Site wires end in this part, on a transformer's terminals and on its earthed base. Datum: the fixing bolt's axis where it meets the mounting face.

1. Bolt: M6, square to the face. On some terminals it also holds a ring terminal with an 8 mm tongue radius.
2. Terminals are 25 mm wide, and their straight end edge is 9 mm from the bolt. The base has a slot there instead, 24 x 3 mm, centred 10.75 mm from the bolt in 3 mm steel.
3. One copper or aluminium wire, 14 to 2/0 AWG, arrives parallel to the face from the side opposite that edge.
4. A bought M10 x 16 screw clamps the wire at 13.5 N m, turned from the side opposite the mounting face. The part must not rotate.
5. 83.3 A continuous. Terminals are 50 mm apart.
6. 18,000 a year.

Seen from the side, the shape is constant: a flat tang, a tall barrel and a small heel. It can therefore be extruded in 6101-T6 and cut into 21 mm slices, leaving only holes to machine.

The heel, 2.5 mm thick and 2 mm deep, drops over the terminal's edge or into the base's slot. It stops the lug turning under the 13.5 N m of the wire screw. One part thus serves both places.

The barrel begins 9 mm from the bolt, just clear of the ring's 8 mm tongue. Its 11.5 mm bore takes 2/0 wire and has a countersunk mouth for loose strands. The bore runs right through, 0.25 mm above the 4 mm tang, so the wire's end can be seen.

A height of 25 mm leaves 9.25 mm of metal over the bore, about six threads for the screw. Tin plating keeps the contact with copper wire sound.

CAD program (CadQuery, mm):

```python
"""Cable lug. A slice of extrusion. Origin: under the tang, at the bolt; the cable comes from +x and shows over the tang."""

import cadquery as cq

LUG_W, LUG_H, LUG_BARREL, LUG_TANG, LUG_TANG_T = 21, 25, 20, 18, 4
LUG_BORE, LUG_BORE_H, LUG_LEAD_IN = 11.5, 10, 13  # takes cable from 14 to 2/0 AWG
LUG_R = 0.5
LUG_THREAD = 10
HEEL_W = 2.5
HEEL_H = 2
CLEAR = {6: 6.6, 8: 9, 10: 11}
LUG_SCREW_X, LUG_MOUTH = (LUG_TANG + LUG_BARREL) / 2, LUG_TANG / 2 + LUG_BARREL
HEEL_X = -LUG_TANG / 2 - LUG_R - HEEL_W / 2


def lug_profile():
    """Tang and barrel. The heel hooks over the terminal's edge or into the base's slot, so that the lug can't turn on its bolt."""
    tang, back, hook = LUG_TANG / 2, HEEL_X - HEEL_W / 2, HEEL_X + HEEL_W / 2
    points = [(back, -HEEL_H), (hook, -HEEL_H), (hook, 0), (LUG_MOUTH, 0), (LUG_MOUTH, LUG_H), (tang, LUG_H), (tang, LUG_TANG_T), (back, LUG_TANG_T)]
    return cq.Sketch().polygon(points + points[:1]).vertices().fillet(LUG_R).reset()


lug = (
    cq.Workplane("XZ")
    .placeSketch(lug_profile())
    .extrude(LUG_W / 2, both=True)
    .copyWorkplane(cq.Workplane("XY", origin=(0, 0, LUG_TANG_T)))
    .hole(CLEAR[6])
    .copyWorkplane(cq.Workplane("YZ", origin=(LUG_MOUTH, 0, LUG_BORE_H)))
    .cskHole(LUG_BORE, LUG_LEAD_IN, 90)
    .copyWorkplane(cq.Workplane("XY", origin=(LUG_SCREW_X, 0, LUG_H)))
    .hole(LUG_THREAD, LUG_H - LUG_BORE_H)
)

result = lug
```
